Design the gear that winds used tape in a push-operated cleaner, and lets the reel slip once the slack is in. Datum: axle axis, z 0 at mid-thickness.

It runs on a 4 mm axle that narrows 0.6° a side upward from z −3.6. A rack (module 0.5, 20°, z 2.5 to 3.8) passes with its pitch line 4.5 mm from the axis and moves 10 mm each way. Below, the gear drives the reel by friction inside a drum of 7 mm radius, open at the top at z 2.35; the reel's own sleeve, 6.4 across, ends at z −1.4. A cover lies at z 3.95.

The reel's bare hub has a radius of 8 mm and must take up the full 10 mm. Slip torque: about 9 N·mm, since a 7 N spring drives the rack home. Use is dry, at −10 to 50 °C. We build 200,000 tools a year, with one in each.

Gear and clutch are one acetal moulding: it slides well dry and makes a good spring. A separate spring and washer would be two more pieces to fit.

The rack's distance gives 18 teeth at module 0.5. A 10 mm stroke turns the gear 2.2 rad, so the 8 mm hub could wind 17.8 mm and the clutch slips for the rest.

Three curved arms, 0.85 mm thick, each end in a round shoe. Their free radius is 7.55 mm, so the drum squeezes each by 0.55 mm. At a friction of 0.3, 9 N·mm asks for 9 / (3 × 7 × 0.3) = 1.4 N a shoe. Friction and relaxation will spread that, so the torque needs testing.

The arms lie from z −1.3 to 1.7 and the teeth above, up to 3.8, so each half of the mould forms one level. The shoes' lower edges are chamfered to enter the drum. The bore follows the axle's draft, and the gate lies in a well in the top face.

The model, in FreeCAD:

```python
"""Pinion."""

import FreeCAD as App
import Part
from FreeCAD import Vector
from math import acos, atan2, cos, degrees, dist, pi, radians, sin, tan

DRAFT = 0.6
WELL = 0.35
PINION_GATE = 3
FLOOR = -3.6
CEILING = 3.95
DRUM_R = 7
BORE_R = 2.1
SLEEVE_R = 3.2
SLEEVE_TOP = -1.4
MODULE = 0.5
TEETH = 18
BACKLASH = 0.08
DECK = (2.5, 3.8)
PITCH_R, PITCH = MODULE * TEETH / 2, MODULE * pi
ARMS, ARM_R, ARM_T, ARM_TOP, ARM_SWEEP, ARM_PRELOAD = 3, 6.2, 0.85, 1.7, 95, 0.55  # the slip clutch winds with about 9 N mm, and 3.5 once it has relaxed
O, Z = Vector(0, 0, 0), Vector(0, 0, 1)


def polar(centre, r, angle):
    return Vector(centre[0] + r * cos(radians(angle)), centre[1] + r * sin(radians(angle)), 0)


def heading(a, b):
    return degrees(atan2(b[1] - a[1], b[0] - a[0]))


def arc(a, b, c):
    return Part.Arc(a, b, c).toShape()


def line(a, b):
    return Part.LineSegment(a, b).toShape()


def prism(edges, z, height):
    face = Part.Face(Part.Wire(edges))
    face.translate(Vector(0, 0, z))
    return face.extrude(Vector(0, 0, height))


base, root, tip = PITCH_R * cos(radians(20)), PITCH_R - 1.25 * MODULE, PITCH_R + MODULE
involute = lambda r: degrees(tan(acos(base / r)) - acos(base / r))
half = lambda r: degrees((PITCH - BACKLASH) / 4 / PITCH_R) + involute(PITCH_R) - involute(max(r, base))
flanks = [[polar(O, r, way * half(r)) for r in (base, PITCH_R, tip)] for way in (-1, 1)]
feet = [polar(O, root - 0.2, way * (half(root) + 1.5)) for way in (-1, 1)]

tooth = prism(
    [
        arc(*flanks[0]),
        line(flanks[0][2], flanks[1][2]),
        arc(*reversed(flanks[1])),
        line(flanks[1][0], feet[1]),
        line(feet[1], feet[0]),
        line(feet[0], flanks[0][0]),
    ],
    ARM_TOP,
    DECK[1] - ARM_TOP,
)
gear = Part.makeCylinder(root, DECK[1] - ARM_TOP, Vector(0, 0, ARM_TOP))
gear = gear.multiFuse([tooth.rotated(O, Z, i * 360 / TEETH) for i in range(TEETH)])
gear = gear.removeSplitter().rotated(O, Z, -90)

# a spoke, and a curved spring whose shoe presses on the drum
bottom = SLEEVE_TOP + 0.1
height = ARM_TOP - bottom
start, inner, outer = -3, ARM_R - ARM_T / 2, ARM_R + ARM_T / 2
middle = (start + ARM_SWEEP) / 2
spoke = Part.makeBox(ARM_R - SLEEVE_R + 0.5, 1.4, height, Vector(SLEEVE_R - 0.5, -0.7, bottom))
spring = prism(
    [
        arc(polar(O, inner, start), polar(O, inner, middle), polar(O, inner, ARM_SWEEP)),
        arc(polar(O, inner, ARM_SWEEP), polar(polar(O, ARM_R, ARM_SWEEP), ARM_T / 2, ARM_SWEEP + 90), polar(O, outer, ARM_SWEEP)),
        arc(polar(O, outer, ARM_SWEEP), polar(O, outer, middle), polar(O, outer, start)),
        arc(polar(O, outer, start), polar(polar(O, ARM_R, start), ARM_T / 2, start - 90), polar(O, inner, start)),
    ],
    bottom,
    height,
)
# turned so that its seam lies inside the spring
shoe = Part.makeCylinder(0.7, height, Vector(-(DRUM_R + ARM_PRELOAD - 0.7), 0, bottom)).rotated(O, Z, ARM_SWEEP + 180)
arm = spoke.multiFuse([spring, shoe]).removeSplitter()

spider = Part.makeCylinder(SLEEVE_R, height, Vector(0, 0, bottom))
spider = spider.multiFuse([arm.rotated(O, Z, i * 360 / ARMS) for i in range(ARMS)]).removeSplitter()


def spoke_corner(edge):
    x, y, _ = edge.CenterOfMass
    upright = edge.BoundBox.ZLength > height / 2
    return upright and dist((x, y), (0, 0)) < ARM_R - ARM_T / 2 + 0.01 and 6 < heading((0, 0), (x, y)) % (360 / ARMS) < 20


spider = spider.makeFillet(0.5, [edge for edge in spider.Edges if spoke_corner(edge)])

# a chamfer leads the shoes into the drum
lead = Part.makeCone(DRUM_R, 2 * DRUM_R, DRUM_R, Vector(0, 0, bottom))
# follows the axle's draft
bore = Part.makeCone(BORE_R, BORE_R - (CEILING - FLOOR) * tan(radians(DRAFT)), CEILING - FLOOR, Vector(0, 0, FLOOR))
well = Part.makeCylinder(0.7, 2 * WELL, Vector(0, -PINION_GATE, DECK[1] - WELL))

result = gear.fuse(spider).common(lead).cut(bore).cut(well).removeSplitter()
Part.show(result)
```
